Furniture and skirting are touched many times a day by the front bumper of a household floor robot, and this soft facing keeps it from marking them. The bumper is a hard plastic band bent to a radius of 152 mm over the front 200°; it is 10.1 mm high, and its lower outer edge is rounded by 1.2 mm. The robot weighs 2.06 kg loaded and arrives at 0.25 m/s, which is 0.06 J a knock. The facing may add up to 3 mm to the radius. It meets daylight, floor cleaner and dust, and must not come off when it scrapes along a wall. We need 100,000 a year.

EPDM stands light and household cleaners and stays soft. The strip is extruded straight, cut to 530 mm and bent round the band as it is glued. At 1.4 mm thick it resists the 152 mm curve with only about 0.06 N mm, far too little to peel its glued ends, so it needs no curved mould.

It is 1.4 mm thick and 7.5 mm high. On the 10.1 mm band that leaves 0.6 mm free above and 2 mm below, which keeps the glued face off the 1.2 mm rounded edge. The back is flat across its height, apart from a 0.07 mm taper that follows the band's draft, so it bonds over its full area. EPDM is hard to glue, though: the back must be treated with a primer for EPDM before the thin acrylic tape goes on, or the strip will peel off in use. The two outer edges are rounded by 0.5 mm so that a scrape along a wall doesn't catch them. It ends half a degree short of the band at each side.

CAD program (FreeCAD, mm):

```python
"""Bumper strip, as it lies on the band.

The origin is on the axis of the band's curve, -x is the robot's front and z points down: the band reaches from z = 33.4 (top) to 43.5 (bottom).
"""

import math

import FreeCAD as App
import Part
from FreeCAD import Vector

BODY_R = 152
BUMPER_END = 80
STRIP_Z = (34, 41.5)
STRIP_T = 1.4
ROUNDING = 0.5


def bumper_arc(profile, end=BUMPER_END):
    """The profile face in the xz plane revolved about z."""
    start = profile.rotated(Vector(0, 0, 0), Vector(0, 0, 1), end)
    return start.revolve(Vector(0, 0, 0), Vector(0, 0, 1), 360 - 2 * end)


low, high = STRIP_Z
outer = BODY_R + STRIP_T
mid = ROUNDING * (1 - math.sqrt(0.5))  # from the corner to the middle of its arc, in x and z

inner_low = Vector(BODY_R, 0, low)
low_start = Vector(outer - ROUNDING, 0, low)
low_end = Vector(outer, 0, low + ROUNDING)
high_start = Vector(outer, 0, high - ROUNDING)
high_end = Vector(outer - ROUNDING, 0, high)
inner_high = Vector(BODY_R - 0.07, 0, high)

profile = Part.Wire([
    Part.LineSegment(inner_low, low_start).toShape(),
    Part.Arc(low_start, Vector(outer - mid, 0, low + mid), low_end).toShape(),
    Part.LineSegment(low_end, high_start).toShape(),
    Part.Arc(high_start, Vector(outer - mid, 0, high - mid), high_end).toShape(),
    Part.LineSegment(high_end, inner_high).toShape(),
    Part.LineSegment(inner_high, inner_low).toShape(),
])
strip = bumper_arc(Part.Face(profile), BUMPER_END + 0.5)

result = strip
Part.show(result)
```
